A carriage runs behind a fixed cover, and an upright slide has to be mounted in front of it. This part bridges the cover. Datum: centre of the carriage's front face; x along the travel, y up, z forward, in mm.

- Carriage: M5 threads at (±40, ±79), 4 mm pins at (0, ±79). Its edges are at y ±86.
- The cover fills y ±70.2 up to z 14.7 and runs the whole travel.
- Fixed guards stand at y ±90.
- Upright slide: bed 114 wide, M6 screws from the front at (±22, ±65). 4 mm pins at x 52, y −63 and 57, reamed once it is square.
- Its mounting face is at z 27.
- Load: 25 kg hanging 90 mm ahead of that face.
- The carriage joint must return to place after service.
- 60 a year.

The cover leaves only its two edges free, so the plate stands on two cheeks. Each is 14 mm thick and 17 mm high, with its inner face at y 72. That gives 1.8 mm beside the cover and 2.3 mm in front of it.

The web is 10 mm thick, which is what the M6 threads need. Strength doesn't decide it: 22 N m over screw rows 130 mm apart is 170 N, and 14 mm from the cheek's middle that bends the web at about 1 MPa.

The part is milled from 6061-T6 plate in two set-ups, 114 x 172 x 27 mm. One piece avoids joints between cheeks and web. Four M5 screws pass down through the cheeks with sunk heads, clear of the slide's bed. The pin holes to the carriage are 0.03 mm over size, so the plate slips on and off and comes back to its place.

CAD program (CadQuery, mm):

```python
"""X plate. x and y are the brief's; z = 0 lies 44 mm behind the carriage's front face, so the brief's z 0 is 44 here and its z 27 is 71."""

import cadquery as cq


def both(size, middle=0):
    return (middle - size / 2, middle + size / 2)


def grid(first, second):
    return [(a, b) for a in first for b in second]


CLEARANCE = {3: 3.4, 4: 4.5, 5: 5.5, 6: 6.6, 8: 9}
COUNTERBORE = {3: 6.2, 4: 7.8, 5: 9.5, 6: 11, 8: 14.5}
LEAD_IN = 0.5
DOWEL_D = 4
DOWEL_L = 12
DOWEL_SLIP = DOWEL_D + 0.03  # a pair of short dowels is tight in one piece, and slips into the other
EAR_H = 61
SADDLE_W = 172
SADDLE_H = 44
CHEEK_W = 14
TABLE_T = 10
EAR_DOWELS = grid([0], both(SADDLE_W - CHEEK_W))
EAR_HOLES = grid(both(80), both(SADDLE_W - CHEEK_W))
BEAM_Z = 1168
X_PLATE_L = 114
Z_AT = 1165
Z_BED_HOLES = grid((-68, 62), both(44))
Z_BED_DOWELS = grid(both(120), [52])


def carriage(length):
    """A plate that bridges a slide's cover, on two cheeks that reach down to the saddle."""
    top = EAR_H + TABLE_T
    return (
        cq.Workplane("XY", origin=(0, 0, SADDLE_H))
        .rect(length, SADDLE_W)
        .extrude(top - SADDLE_H)
        .cut(
            cq.Workplane("XY", origin=(0, 0, SADDLE_H))
            .rect(length, SADDLE_W - 2 * CHEEK_W)
            .extrude(EAR_H - SADDLE_H)
        )
        .faces(">Z")
        .workplane(origin=(0, 0, top))
        .pushPoints(EAR_HOLES)
        .cboreHole(CLEARANCE[5], COUNTERBORE[5], top - (SADDLE_H + 21))
    )


def dowel_hole(depth, d=DOWEL_D):
    """A reamed hole with its lead-in, and the drill's point below it, upwards from the saddle."""
    r, drill_r = d / 2, (DOWEL_D - 0.2) / 2
    return (
        cq.Workplane("XZ", origin=(0, 0, SADDLE_H))
        .polyline([
            (0, 0),
            (r + LEAD_IN, 0),
            (r, LEAD_IN),
            (r, depth),
            (drill_r, depth),
            (drill_r, depth + 0.5),
            (0, depth + 0.5 + 0.6 * drill_r),
        ])
        .close()
        .revolve(360, (0, 0, 0), (0, 1, 0))
    )


def make_x_plate():
    plate = carriage(X_PLATE_L)
    for x, y in EAR_DOWELS:
        plate = plate.cut(dowel_hole(DOWEL_L / 2 + 0.5, DOWEL_SLIP).translate((x, y, 0)))
    plate = (
        plate.faces(">Z")
        .workplane(origin=(0, 0, EAR_H + TABLE_T))
        .pushPoints([(y, Z_AT - BEAM_Z - x) for x, y in Z_BED_DOWELS])
        .cskHole(DOWEL_D, DOWEL_D + 2 * LEAD_IN, 90)
    )
    return (
        plate.faces(">Z")
        .workplane(origin=(0, 0, EAR_H + TABLE_T))
        .pushPoints([(y, Z_AT - BEAM_Z - x) for x, y in Z_BED_HOLES])
        .hole(6)
    )


result = make_x_plate()
```
